Index, middle and ring finger of a prosthetic hand share this soft end, which grips coins, pens and glasses.

Datum: the last joint's pin; z points away from the knuckle, -y to the palm. The end goes over a hard peg that starts at y -2.7, z 5.5 and leans 32° toward the palm. The peg's root is a round of 9.4 mm with an oblong of 11.5 by 7.7 mm through it, 8.2 high; both taper a little. Then come a neck of 6.6 mm, a bead of 8.2 mm with its square back at 10.2, and a taper to a round end at 18.2.

The joint curls by up to 98°, and the finger behind it ends in a barrel of 4 mm radius round the pin. The thumb meets the end some 22 mm toward the palm and 25 mm out. Neighbouring fingers are 20 mm apart.

It pinches with about 14 N, wears, and is replaced by hand without glue. -20 to 45 °C, wet. 1,200 a year.

Grip on a wet glass and a change by hand both ask for a soft, stretchy material. Silicone stays soft at -20 °C. At 1,200 a year it is cured in a split mould round a peg that forms the hollow.

The hollow is the hard peg's shape, 0.15 mm smaller a side, so the tip always sits tight. To go on, its neck stretches over the bead by about 30%, then closes behind the square back. The oblong root keeps it from turning.

Outside it is about 16 mm wide, which leaves 2 mm of wall at the root's two sides and room to the next finger. On the palm side the wall is thinnest, about 1.2 mm, some 6 mm up the peg. It bends by 55° toward the palm, so that its soft end faces the thumb. Beyond the hard peg lie some 10 mm of solid silicone, which give way round a coin.

The rim starts 5.5 mm from the pin and rises by 5° toward the palm, to clear the finger when the joint is curled. Its edge is rounded by 0.7 mm.

CAD program (CadQuery, mm):

```python
"""Finger tip."""

import math
import cadquery as cq

TIP_RIM, TIP_RIM_RISE, TIP_SHOULDER_Y = 5.5, 5, 2  # the rim rises toward the palm, to clear the segment of a closed digit
TIP_SPINES = {  # y, z, lean, half width, half depth, fullness
    "finger": [(-2.9, TIP_RIM, 0, 7.9, 7.4, 2.3), (-3.8, 9.5, 15, 7.9, 7.2, 2.3), (-6.2, 13.7, 31, 7.8, 6.9, 2.3),
               (-10.2, 17.8, 46, 7.8, 6.7, 2.3), (-16, 21.5, 55, 8, 6.6, 2.3)],
    "little": [(-2.9, TIP_RIM, 0, 7.3, 7.4, 2.3), (-3.8, 9.7, 14, 7.3, 7.1, 2.3), (-6.2, 14.2, 29, 7.2, 6.8, 2.3),
               (-10, 18.6, 42, 7.2, 6.5, 2.3), (-15, 22.8, 50, 7.5, 6.3, 2.3)],
    "thumb": [(-3.1, TIP_RIM, 0, 9.8, 7.4, 2.6), (-4.6, 9.4, 18, 9.6, 7, 2.6), (-7.5, 13.4, 35, 9.4, 6.6, 2.7),
              (-11.8, 17.4, 48, 9.5, 6.5, 2.8), (-17, 21, 55, 9.7, 6.6, 2.8)],
}
TIP_DOME, TIP_ROUND = 7.5, 0.7
CORE_AT, CORE_LEAN = (-2.7, TIP_RIM), 32
CORE_R, CORE_END_R, CORE_LENGTH, CORE_FOOT = 4.8, 3.2, 15, 4
CORE_BEAD = (10.2, 4.1, 3.3, 0.4, 0.8)  # place of its square back, its radius, radius of the neck, its land, its ramp
COVER_STRETCH = 0.15  # a side: the cover's hollow is smaller than the peg
CORE_FLAT = (11.8, 8, 8.2)  # width, depth, length of the oblong root that keeps the cover from turning
CORE_TANG = (4.4, 7)  # width, length


def polar(radius, angle, centre=(0, 0)):
    return (centre[0] + radius * math.cos(math.radians(angle)), centre[1] + radius * math.sin(math.radians(angle)))


CORE_PLACE = cq.Location((0, *CORE_AT), (CORE_LEAN, 0, 0))
RIM = cq.Plane(origin=(0, TIP_SHOULDER_Y, TIP_RIM), xDir=(1, 0, 0), normal=(0, *polar(1, 90 - TIP_RIM_RISE)))


def oval(half, depth, full, count=16):
    """A full oval of this half width and half depth: 2 is an ellipse, 6 nearly square."""
    points = []
    for k in range(count):
        u, v = polar(1, 360 * k / count)
        reach = (abs(u) ** full + abs(v) ** full) ** (-1 / full)
        points.append(cq.Vector(half * u * reach, depth * v * reach, 0))
    return cq.Wire.assembleEdges([cq.Edge.makeSpline(points, periodic=True, parameters=list(range(count + 1)))])


def tip_skin(kind):
    """A fingertip with its fixed bend."""
    y, z, lean, half, depth, full = TIP_SPINES[kind][-1]
    dome = [(*polar(TIP_DOME * rise, 90 + lean, (y, z)), lean, half * size, depth * size, full)
            for size, rise in (polar(1, angle) for angle in (22, 44, 65, 85))]
    y, z, *section = TIP_SPINES[kind][0]
    run_out = [(y, z - drop, *section) for drop in (9, 4.5)]
    whole = cq.Solid.makeLoft([oval(half, depth, full).moved(cq.Location((0, y, z), (lean, 0, 0)))
                               for y, z, lean, half, depth, full in run_out + TIP_SPINES[kind] + dome])
    below_rim = cq.Workplane(RIM).rect(80, 80).extrude(-40)
    return cq.Workplane(obj=whole).cut(below_rim).faces("<Z").edges().fillet(TIP_ROUND)


def core_peg(under=0):
    """The tapered peg over which a tip cover is stretched, and catches behind a bead; it runs on below the rim."""
    bead_at, bead, neck, land, ramp = CORE_BEAD
    width, depth, root = CORE_FLAT
    end = CORE_END_R - under
    side = [(CORE_R, -CORE_FOOT), (CORE_R - 0.2, CORE_TANG[1] - 1), (bead, root), (neck, root), (neck, bead_at), (bead, bead_at),
            (bead, bead_at + land), (neck, bead_at + land + ramp), (CORE_END_R, CORE_LENGTH)]
    peg = (
        cq.Workplane("XZ")
        .polyline([(0, -CORE_FOOT)] + [(radius - under, z) for radius, z in side])
        .threePointArc(polar(end, 45, (0, CORE_LENGTH)), (0, CORE_LENGTH + end))
        .close()
        .revolve(360, (0, 0, 0), (0, 1, 0))
    )
    flat = (
        cq.Workplane("XY", origin=(0, 0, -CORE_FOOT))
        .slot2D(width - 2 * under, depth - 2 * under)
        .extrude(CORE_FOOT + root, taper=2)
    )
    return cq.Workplane(obj=peg.union(flat).val().moved(CORE_PLACE))


kind = "finger"

peg = core_peg(COVER_STRETCH)
result = tip_skin(kind).cut(peg)
```
